Pressure housing for a 12 W LED lamp, 45 bar outside, fresh water, 20 a year. Two lamps sit one above the other, 66 mm between axes, and tilt with a camera.

z runs forward along the lamp's axis from the tilt axis; stay within z ±60.

- Mounting plate: flat, 29 mm from the lamp's axis, reaching forward to z 14; M5 screws come through it at z −8 and −26.
- Front: a glass disc 46×8 lies on a plastic seat ring, 34 inside, 41 outside and 3 thick, with an O-ring of 2 mm cord round that ring. A bezel with an M50×1.5 thread holds the glass through a gasket, squeezed to 1.2.
- LED module: 32 across, flat back, two M3 at 12 mm from the axis. With its reflector, 33.4 across, it stands 22.5 high.
- Cable gland: M12×1.5, from behind, on the axis.

The body must keep out 45 bar and carry away the LED's heat. I turn it from 6061 bar, 62 mm across, which leaves 4 mm between the two lamps, and hard-anodise it.

The bore steps down from the front: M50 thread, room for the glass, a 41 mm counterbore for the seat ring, then 34 mm for the reflector. The seat ring stands 1.5 mm proud of its ledge. The O-ring lies there under the glass and is squeezed from 2 to 1.5 mm, while the hard ring carries the load. The LED's floor is at z 2, so the reflector ends 0.5 mm short of the glass.

Behind the floor the body stays solid apart from the cable's bore. That gives the M5 screws 12.5 mm of thread from the side and the heat a short way out. It costs weight. Round the sealed bore the wall is at least 10.5 mm, so 45 bar gives about 16 MPa at the bore.

A flat 2 mm deep, up to z 16, seats the body on its plate.

CAD program (FreeCAD, mm):

```python
"""Lamp body."""

import math

import FreeCAD as App
import Part
from FreeCAD import Vector

UP = Vector(0, 0, 1)
DOWN = Vector(0, 0, -1)
SIDES = (-1, 1)
PITCH = {2: 0.4, 2.5: 0.45, 3: 0.5, 4: 0.7, 5: 0.8, 6: 1, 8: 1.25}
GLAND_THREAD = (12, 1.5)  # M12 x 1.5 cable gland
LAMP_WINDOW = (46, 8, 34, 41)
SEAT_T = 3
SEAT_PROUD = 1.5
GASKET_SET = 1.2
LAMP_D = 62
LAMP_TAIL = -45
LAMP_MOUTH = 42
LAMP_SEAT = 25
LAMP_FLOOR = 2
LAMP_THREAD = 50
LAMP_ROUND = 8
LAMP_FLAT = (29, 16)
LAMP_SCREW_YS = (8, 26)
LED_SCREW_X = 12


def tapped(at, along, size, length, through=0):
    """A tapped hole: blind and drilled three pitches deeper, or drilled through that depth."""
    d, pitch = size if isinstance(size, tuple) else (size, PITCH[size])
    core = round(d - pitch + 0.001, 2 if d < 3 else 1)
    depth = through or round(length + 3 * pitch, 1)
    tip = depth if through else depth + 0.3 * core
    corners = [(0, 0), (d / 2, 0), (d / 2, length), (core / 2, length), (core / 2, depth), (0, tip), (0, 0)]
    face = Part.Face(Part.makePolygon([Vector(r, 0, z) for r, z in corners]))
    tool = face.revolve(Vector(0, 0, 0), UP, 360)
    tool.Placement = App.Placement(at, App.Rotation(UP, along))
    return tool


def window_seat(mouth, seat, thread, window):
    """The threaded mouth, the thread's relief, the window's room and the seat ring's counterbore, from the mouth inward."""
    end, room, floor = ring_end(seat, window) - 0.2, window[0] / 2 + 0.5, seat - SEAT_T
    return [
        (thread / 2, mouth),
        (thread / 2, end),
        (thread / 2 + 0.2, end),
        (thread / 2 + 0.2, end - 3),
        (room, end - 3),
        (room, seat - SEAT_PROUD),
        (window[3] / 2, seat - SEAT_PROUD),
        (window[3] / 2, floor),
        (window[2] / 2, floor),
    ]


def ring_end(seat, window):
    return seat + window[1] + GASKET_SET


LAMP_R = LAMP_D / 2
LAMP_SECTION = [
    (LAMP_R, LAMP_TAIL + LAMP_ROUND),
    (LAMP_R, LAMP_MOUTH - 0.3),
    (LAMP_R - 0.3, LAMP_MOUTH),
    *window_seat(LAMP_MOUTH, LAMP_SEAT, LAMP_THREAD, LAMP_WINDOW),
    (LAMP_WINDOW[2] / 2, LAMP_FLOOR),
    (0, LAMP_FLOOR),
    (0, LAMP_TAIL),
    (LAMP_R - LAMP_ROUND, LAMP_TAIL),
]
LAMP_HOLES = [
    tapped(Vector(0, 0, LAMP_TAIL), UP, GLAND_THREAD, 11, LAMP_FLOOR - LAMP_TAIL),
    *[tapped(Vector(LAMP_FLAT[0], 0, -y), Vector(-1, 0, 0), 5, 12.5) for y in LAMP_SCREW_YS],
    *[tapped(Vector(0, s * LED_SCREW_X, LAMP_FLOOR), DOWN, 3, 7) for s in SIDES],
]

# The half section (radius, z), with the tail's corner rounded
lines = Part.makePolygon([Vector(r, 0, z) for r, z in LAMP_SECTION])
reach = LAMP_ROUND * math.sqrt(0.5)
corner = Part.Arc(
    Vector(LAMP_R - LAMP_ROUND, 0, LAMP_TAIL),
    Vector(LAMP_R - LAMP_ROUND + reach, 0, LAMP_TAIL + LAMP_ROUND - reach),
    Vector(LAMP_R, 0, LAMP_TAIL + LAMP_ROUND),
).toShape()
section = Part.Face(Part.Wire([corner, *lines.Edges]))
body = section.revolve(Vector(0, 0, 0), UP, 360)

flat = Part.makeBox(5, LAMP_D, 2 * LAMP_D, Vector(LAMP_FLAT[0], -LAMP_R, LAMP_FLAT[1] - 2 * LAMP_D))
body = body.cut(flat)
for hole in LAMP_HOLES:
    body = body.cut(hole)

result = body.removeSplitter()
Part.show(result)
```
